Driven axle of a 16 t rail cart; it turns with both wheels. Positions are from the cart's middle.

- Wheels: hubs from 680 to 812 mm each side, bore 110 mm, pressed on, keys 28 x 16 x 100.
- Bearings: 80 mm bore, 33 mm wide, centred at 875 mm. A 90 mm lip seal runs between hub and bearing.
- Gearbox: hollow shaft, 120 mm bore, 230 mm long, centred 350 mm to the right, key 32 x 18 x 110. It slides on from the right, with a 35 mm collar each side.
- A plate on each end holds the bearing: three M10 on a 48 mm circle.
- Each bearing presses down with 58 kN; the rails push up at 743 mm. Torque up to 2,330 N m, 13 rpm, reversing bending.
- Bar is sold with a rolled skin that must not remain near any seat.
- 60 a year.

Bending is 58 kN x 132 mm = 7.7 kN m, the same all the way between the rails, and it reverses every turn. I choose 42CrMo4 bar, bought quenched and tempered. At the 110 mm wheel seat, less its keyway, the stress is 65 MPa.

The largest seat is the gearbox's, 119.94 mm for a sliding fit. A 130 mm bar puts it 5 mm under the skin, and the body between the seats stays as rolled. Seats are milled, then ground between centre holes in the ends. These holes have a 60° cone, 10 mm wide at the face, to fit the grinder's 60° centres. In a 90° cone the centres would bear only on the edge of the 5 mm hole, so the seats could run out.

Diameters step down outward, so everything slides on from its own end. The wheel seats are 0.09 mm over their bore. Their outer 20 mm is 0.1 mm under it, so a wheel finds its key before pressing begins.

Shoulders have ground radii of 2.5 mm, and 2 mm at the bearings. The wheel keyways lie toward the outer end of their seats, where bending is least.

The model, in FreeCAD:

```python
"""Drive axle. It lies along z, with the cart's middle at z = 0 and the cart's right at +z."""

import math
import FreeCAD as App
import Part
from FreeCAD import Vector

PITCH = {5: 0.8, 6: 1, 8: 1.25, 10: 1.5, 12: 1.75, 14: 2, 16: 2, 24: 3}
BEAM_X = 875  # side beams and axle bearings lie on this line
HUB_X = 680
HUB_L = 132
LEAD_IN = 1
SEAT_D, PRESS = 110, 0.09
PILOT_L, PILOT_PLAY = 20, 0.1  # a wheel slides this far, and finds its key, before the press fit begins
DRIVE_BAR = 130
DRIVE_SEAT, SLIP = 120, 0.06  # reducer and collars slide on a ground seat
SEAL = (90, 110, 12)  # lip seal DIN 3760
BEARING = (80, 140, 33)  # spherical roller bearing 22216
JOURNAL_FIT = 0.02
KEY = (28, 16, 100)
KEY_SHAFT = 10
KEY_END = 4
DRIVE_KEY = (32, 18, 110)
DRIVE_KEY_SHAFT = 11
COLLAR_L = 35
KEEPER_BOLTS = 48
KEEPER_SCREW = 10
KEEPER_DEPTH = 24
CENTRE_D, CENTRE_DEPTH, CENTRE_SINK = 5, 12, 10  # centre holes for grinding
ROOT_R, JOURNAL_ROOT_R = 2.5, 2  # ground radii at the shoulders
HUB_END = HUB_X + HUB_L
BEARING_X = BEAM_X - BEARING[2] / 2
AXLE_END = BEARING_X + BEARING[2]
REDUCER_X, REDUCER_L = 350, 230  # middle, and length of the hollow shaft
O = Vector(0, 0, 0)
X = Vector(1, 0, 0)
Z = Vector(0, 0, 1)


def tan(degrees):
    return math.tan(math.radians(degrees))


def drill_depth(thread, depth):
    return depth + 3 * PITCH[thread]


def blind_hole(thread, depth):
    """A tapped hole down from z = 0: thread to depth, tap drill beyond, and the drill's point."""
    core, deep = (thread - PITCH[thread]) / 2, drill_depth(thread, depth)
    points = [(0, 0), (0, -deep - core / tan(59)), (core, -deep), (core, -depth), (thread / 2, -depth), (thread / 2, 0), (0, 0)]
    return Part.Face(Part.makePolygon([Vector(x, 0, z) for x, z in points])).revolve(O, Z, 360)


def keyway_cutter(key, floor, middle):
    """A keyway along z on the +x side of a shaft."""
    r = key[0] / 2
    low, high = middle - key[2] / 2 + r, middle + key[2] / 2 - r
    a, b = Vector(floor, -r, low), Vector(floor, r, low)
    c, d = Vector(floor, r, high), Vector(floor, -r, high)
    slot = Part.Wire([
        Part.Arc(a, Vector(floor, 0, low - r), b).toShape(),
        Part.LineSegment(b, c).toShape(),
        Part.Arc(c, Vector(floor, 0, high + r), d).toShape(),
        Part.LineSegment(d, a).toShape(),
    ])
    return Part.Face(slot).extrude(X * (2 * key[1]))


AXLE_STEPS = [  # diameter, from and to, measured from the middle of the cart: wheel seat, its pilot, seal seat, journal
    (SEAT_D + PRESS, HUB_X, HUB_END - PILOT_L - LEAD_IN), (SEAT_D - PILOT_PLAY, HUB_END - PILOT_L, HUB_END), (SEAL[0], HUB_END, BEARING_X), (BEARING[0] + JOURNAL_FIT, BEARING_X, AXLE_END)]
WHEEL_KEYS = [(SEAT_D / 2 - KEY_SHAFT, s * (HUB_END - KEY_END - KEY[2] / 2)) for s in (1, -1)]  # floor, middle
REDUCER_KEY = (DRIVE_SEAT / 2 - DRIVE_KEY_SHAFT, REDUCER_X)
REDUCER_STEP = (DRIVE_SEAT - SLIP, REDUCER_X - REDUCER_L / 2 - COLLAR_L - 10, HUB_X)  # it runs out at the right wheel's shoulder


def axle_section(bar, *inboard):
    """From the middle of the cart to one end; inboard: a further step between the bar and the wheel's seat."""
    more, steps = [[(d / 2, z) for d, *ends in rows for z in ends] for rows in (inboard, AXLE_STEPS)]
    body = (bar / 2, (more or steps)[0][1])
    chamfers = {p: LEAD_IN for p in (body, *more[1::2], *steps[3::2])}
    fillets = {p: ROOT_R for p in (*more[::2], steps[0], steps[4])}
    fillets[steps[6]] = JOURNAL_ROOT_R
    return [(*p, chamfers.get(p, 0), fillets.get(p, 0)) for p in (body, *more, *steps, (0, AXLE_END))]


def profile(corners):
    """A face in the XZ plane from corners (x, z, chamfer, fillet); the last corner is sharp."""
    points = [Vector(x, 0, z) for x, z, _, _ in corners]
    edges, end = [], points[-1]
    for i, (_, _, chamfer, fillet) in enumerate(corners):
        p, size = points[i], chamfer or fillet
        u = (points[i - 1] - p).normalize() * size
        v = (points[(i + 1) % len(points)] - p).normalize() * size
        start = p + u
        edges.append(Part.LineSegment(end, start).toShape())
        end = p + v
        if chamfer:
            edges.append(Part.LineSegment(start, end).toShape())
        elif fillet:
            edges.append(Part.Arc(start, p + (u + v) * (1 - math.sqrt(0.5)), end).toShape())
    return Part.Face(Part.Wire(edges))


bar = DRIVE_BAR
inboard = [REDUCER_STEP]
keys = [keyway_cutter(DRIVE_KEY, *REDUCER_KEY)]

right = axle_section(bar, *inboard)
left = [(x, -z, chamfer, fillet) for x, z, chamfer, fillet in reversed(axle_section(bar))]
keyways, hole = [*[keyway_cutter(KEY, *key) for key in WHEEL_KEYS], *keys], blind_hole(KEEPER_SCREW, KEEPER_DEPTH)
shaft = profile(left + right).revolve(O, Z, 360)

sink_depth = CENTRE_SINK / 2 / tan(30)
end_cutters = [
    Part.makeCylinder(CENTRE_D / 2, CENTRE_DEPTH, Vector(0, 0, AXLE_END - CENTRE_DEPTH)),
    Part.makeCone(0, CENTRE_SINK / 2, sink_depth, Vector(0, 0, AXLE_END - sink_depth)),  # 60 degrees, like the grinder's centres
]
for i in range(3):
    angle = math.radians(120 * i)
    end_cutters.append(hole.translated(Vector(KEEPER_BOLTS / 2 * math.cos(angle), KEEPER_BOLTS / 2 * math.sin(angle), AXLE_END)))

for cutter in end_cutters:
    shaft = shaft.cut(cutter)
    shaft = shaft.cut(cutter.rotated(O, X, 180))
for keyway in keyways:
    shaft = shaft.cut(keyway)

result = shaft
Part.show(result)
```
